Electronics in a delivery robot sit in an open-topped steel box that must be shut against dust, yet open quickly for service once the robot's deck is off.

Datum: the robot's middle, y rearward, z up from the floor, mm.

- Box walls: outer faces at x ±156 and y −215 to 416, top edges at z 295, 6 thick. Between x ±120 the rear wall ends at z 210 already; a panel against its rear face closes this opening, up to z 303.
- Foam tape, 12 wide and 8 thick when free, lies on those edges and should be squeezed by about 2. It passes the support plates on their inner faces. Over the rear opening there is none, as nuts on the panel reach up to z 300.
- Two deck beams, 40 wide, run lengthwise at x ±171 with their undersides at z 303. They are bolted down last.
- The robot's shell stays on when the deck comes off. Its rim, with its underside at z 305, covers all that lies behind y 408 in the middle and behind y 397 at x ±162.
- Six support plates lie on the side walls' top edges and reach outward, with their tops at z 303. Each spans |x| 150 to 192, and y from 21 ahead of to 32 behind −170, 145 and 365.
- The lid carries no load but the foam's push.
- Production: 300 a year.

The beams come down over the box anyway, so they can hold the lid and no screws are needed. Between the squeezed foam's top at z 301 and the beams at 303 there are 2 mm, which sets the thickness.

I laser-cut the lid's two pieces as one part from 2 mm 5052-H32 aluminium, and bend up the front edge. It weighs about 1.1 kg, 0.95 of it in the piece that comes off, light enough for one hand, and it needs no paint indoors.

It is 324 wide, so each long edge reaches 11 under a beam and is pressed down along its length, as far back as the rear notches. Lengthwise the flat sheet runs from y −215 to 415.5, which is 0.5 short of the rear panel.

Six notches fit round the support plates with 1 mm of play. They let the lid lie at the same height as the plates and also locate each piece both ways, so neither can creep off the foam. The notch corners have R4 and the outer corners R6.

In one piece, the lid couldn't be lifted off while the shell is on: its rear edge lies 7.5 to 18 under the shell's rim, with only 2 of height above it. So it is parted across y 330, with 1 between the pieces. Two tabs, each 1 wide, hold them together while they are cut and bent. Before the lid is fitted, the tabs must be snapped by folding the sheet to and fro, and their stubs filed off. The front piece lifts straight off and the rear one stays; adhesive tape on top closes the joint.

Foam that ends at the lid's edges doesn't shut out dust everywhere. The 0.5 at the rear panel is a slit 240 long, so adhesive tape runs along it, from the lid's top over the panel's edge; it goes on before the shell, whose rim covers it. The rest I ask of the foam's designer. On both sides of the opening the foam on the rear wall must stand 2 past the lid's edge and press on the panel, or dust gets in between them. The notches leave 1 mm beside the support plates, or 2 with the lid pushed over, so the foam must stand 3 past their edges and press on the plates' sides. On the side walls the front piece's foam must also stand 3 past the joint and press on the rear piece's foam.

Nothing holds the front edge down over the 302 between the beams. Soft foam squeezed by a quarter pushes with some 0.02 N/mm², which is 0.12 N/mm on the 6 mm wall. A flat strip of the sheet 150 wide would bow by 1.9 under that; as the foam slackens, it would settle at about 1, and half the squeeze would be lost. A flange 10 high and 290 long, turned up along the front edge between the beams, makes the strip between five and six times as stiff and keeps the bow to about 0.3. Its bend starts at y −215, so the sheet stays flat over the whole wall, and its front face stands at y −219.

The rear corners need holding down too. The beams end at y 388 and press on the rear piece only between the joint and its notches, over 12.5. In each corner the foam lies on 36 of rear wall and 13 of side wall behind the support plate, and pushes up with 49 x 0.12, or 6 N. That would tip the piece up against the shell's rim, and the squeeze would be lost. So a pad of the same soft foam, 25 x 12 and 3 thick, is stuck on top of each corner, at x ±125 to ±150 and y 403 to 415, before the shell goes on. The rim squeezes it to 2, by a third, and it pushes down with some 0.027 N/mm², or 8 N.

The model below shows the lid with its tabs still whole, and neither the foam nor the tape.

The part in OpenSCAD (millimetres):

```openscad
// Box lid, in two pieces that hang together by tabs until it is fitted. z = 0 is its underside, 301 above the floor. The six support plates, here called caps, locate it.

$fn = 96;

PLATE = 6;
SIDE_X = 150;
FRONT_Y = -215;
REAR_Y = 416;
SIDE_OUT = SIDE_X + PLATE;
POST = 30;
POSTS_Y = [-170, 145, 365];
POST_X = SIDE_OUT + POST / 2;
CAP_W = 42;
CAP_REAR = 32;
LID_X = 162;
LID_PLAY = 1;
LID_GAP = 0.5;
CORNER_BREAK = 4;
SHEET = 2;
JOINT_Y = 330;  // the piece ahead of it lifts off; the rear one stays under the shell's rim
JOINT_GAP = 1;
JOINT_TAB = 1;  // two tabs join the pieces, and are snapped before the lid is fitted
SLIT_PITCH = 110;  // three slits in line, the outer ones open at the lid's sides
FLANGE_L = 290;  // between the deck's beams
FLANGE_H = 10;
SIDES = [1, -1];

module window(x0, y0, x1, y1, r) {
    offset(r = r) offset(delta = -r)
        translate([x0, y0]) square([x1 - x0, y1 - y0]);
}

// Points from angle a0 to a1 on a circle about c.
function arc(c, r, a0, a1, n = 24) =
    [for (i = [0:n]) let (a = a0 + (a1 - a0) * i / n) c + r * [cos(a), sin(a)]];

POSTS = [for (s = SIDES, y = POSTS_Y) [s * POST_X, y]];

module cap_notches(play) {
    for (p = POSTS)
        window(p[0] - CAP_W / 2 - play, p[1] - CAP_W / 2 - play,
               p[0] + CAP_W / 2 + play, p[1] + CAP_REAR + play, CORNER_BREAK);
}

module sheet() {
    linear_extrude(SHEET)
        difference() {
            window(-LID_X, FRONT_Y, LID_X, REAR_Y - LID_GAP, 6);
            cap_notches(LID_PLAY);
        }
}

// the flange stiffens the front edge; its bend starts ahead of the wall, on a radius of one thickness
module flange() {
    bend = [FRONT_Y, 2 * SHEET];
    rotate([90, 0, 90])
        linear_extrude(FLANGE_L, center = true)
            polygon(concat(
                [[FRONT_Y + SHEET, 0]],
                arc(bend, 2 * SHEET, 270, 180),
                [[FRONT_Y - 2 * SHEET, FLANGE_H], [FRONT_Y - SHEET, FLANGE_H]],
                arc(bend, SHEET, 180, 270),
                [[FRONT_Y + SHEET, SHEET]]
            ));
}

module slits() {
    for (i = [-1:1])
        translate([i * SLIT_PITCH, JOINT_Y, 0])
            cube([SLIT_PITCH - JOINT_TAB, JOINT_GAP, 3 * SHEET], center = true);
}

difference() {
    union() {
        sheet();
        flange();
    }
    slits();
}
```
